Beside a robot's lifting carriage, the moving end of a cable carrier must be held and its cables shielded where they cross to the arm. Positions are from the column's axis (x right, y forward) and the arm's middle height. The carriage's front face is at y = 223.5, free between the arm's flange at x = 125 and its own edge at 155, with M6 threads at x = 141, heights -12 and 32. The carrier's end link, 70 mm wide and 60 mm long, hangs from height -15 with its back at y = 146, centred on x = 231, with M5 threads at x = 211 and 251, height -35. Seven lines leave its top: six cross forward and left at a height of about 90, then drop to a hole in the arm's side at x = 70, y = 300, height -20, and a thin grease line turns left at 15, behind the carriage's front plate. Allow 100 N for carrier, cables and jerks, in wood dust. Sixty a year.

The piece has to reach 90 mm sideways and 77 mm back from two screws, and to roof the cables as well. One folded sheet does the first and a part of the second: 3 mm S235, laser-cut, bent to an inside radius of 3 mm. A bought sleeve round the cables does the rest.

A back flange takes the end link, a side at x = 275 joins it to the front, and a tab 70 mm high lies on the carriage. The tab stops 3 mm short of the arm's flange. In the tab's own plane, 100 N x 90 mm across the two screw holes gives under 5 MPa. The load also hangs 77 mm further back and twists the tab: 100 x 77 / (70 x 3 x 3 / 3) = 37 MPa in shear, which is still low.

The front stays open above the tab, from height 45 up, and the six lines leave there; the grease line leaves by the open left side. The roof at 205 mm keeps falling dust and offcuts off them only as far as its edges, at x = 196 and y = 217.5. From there the six lines would run bare for up to 240 mm to the arm, so a closed wrap-around sleeve of woven polyester, 40 mm in bore and 300 mm long, goes round them once they are laid: 240 mm for the bare stretch and 60 mm under the roof. In the arm's hole the six spread over 39 mm, so a sleeve of 30 mm bore would have to end short of it. A cable tie holds the sleeve's upper end on the lines, and its lower end butts on the rubber grommet that fills the arm's 50 mm hole. The side's lower edge slopes up from the end link's foot to the tab.

The model, in OpenSCAD:

```openscad
// A hood beside the carriage, which holds the carrier's moving end and covers
// the cables where they leave it; a bought sleeve covers them from there to the arm.

$fn = 96;
eps = 0.01;

CLEAR_5 = 5.5;
CLEAR_6 = 6.6;
GROUND = 0.5;
ARM_Z = 2800;
RAIL_Y = 149;
BLOCK_H = 55;
TROUGH_Y = -54;
CARRIER_X = 231;
CARRIER_W = 70;
CARRIER_H = 35;
CARRIER_R = 100;
CARRIER_MOVING = 2785;
CARRIER_Y = TROUGH_Y + CARRIER_H / 2;
MOVING_Y = CARRIER_Y + 2 * CARRIER_R;
CARRIER_SCREWS = [for (x = [-20, 20]) [CARRIER_X + x, -20]];
CARRIAGE_Y = RAIL_Y + BLOCK_H;
CARRIAGE_T = 20 - GROUND;
HANGER_T = 3;
HANGER_X = 275;
HANGER_FOOT = -75;
HANGER_TOP = 205;
HANGER_TAB = [-25, 45];
HANGER_SCREWS = [for (z = [-12, 32]) [141, z]];
ROOT_Y = CARRIAGE_Y + CARRIAGE_T;
ROOT_W = 250;

bend = 2 * HANGER_T;
left = CARRIER_X - CARRIER_W / 2;
back = MOVING_Y - CARRIER_H / 2;
front = ROOT_Y - bend;

function arc(c, r, from, to) =
    let (n = $fn / 4)
    [for (i = [0:n]) let (a = from + (to - from) * i / n) [c + r * cos(a), c + r * sin(a)]];

// Sheet of thickness HANGER_T with legs a along x and b along y,
// its outer faces on the axes, bent at the inside radius HANGER_T.
module folded(a, b, height) {
    linear_extrude(height)
        polygon(concat(
            [[a, 0]],
            arc(bend, bend, 270, 180),
            [[0, b], [HANGER_T, b]],
            arc(bend, bend - HANGER_T, 180, 270),
            [[a, HANGER_T]]
        ));
}

// Holes down from a face at y = level; the points are given in x and z.
module drill(points, level, d, depth) {
    for (p = points)
        translate([p[0], level + eps, p[1]])
            rotate([90, 0, 0])
                cylinder(d = d, h = depth + 2 * eps);
}

module carrier_hanger() {
    difference() {
        union() {
            translate([HANGER_X, back - HANGER_T, HANGER_FOOT])
                mirror([1, 0, 0])
                    folded(HANGER_X - left, HANGER_T + bend, HANGER_TOP - bend - 2 - HANGER_FOOT);

            translate([HANGER_X - HANGER_T, 0, 0])
                rotate([90, 0, 90])
                    linear_extrude(HANGER_T)
                        polygon([
                            [back + bend, HANGER_FOOT],
                            [front, HANGER_TAB[0]],
                            [front, HANGER_TOP - bend],
                            [back + bend, HANGER_TOP - bend]
                        ]);

            translate([HANGER_X, ROOT_Y + HANGER_T, HANGER_TAB[0]])
                rotate([0, 0, 180])
                    folded(HANGER_X - (ROOT_W / 2 + 3), HANGER_T + bend, HANGER_TAB[1] - HANGER_TAB[0]);

            translate([HANGER_X, front, HANGER_TOP])
                rotate([90, 0, 0])
                    rotate([0, 0, 180])
                        folded(HANGER_X - left, 20, front - back - bend);
        }
        drill(HANGER_SCREWS, ROOT_Y + HANGER_T, CLEAR_6, HANGER_T);
        drill([for (p = CARRIER_SCREWS) p + [0, CARRIER_MOVING - ARM_Z]], back, CLEAR_5, HANGER_T);
    }
}

carrier_hanger();
```
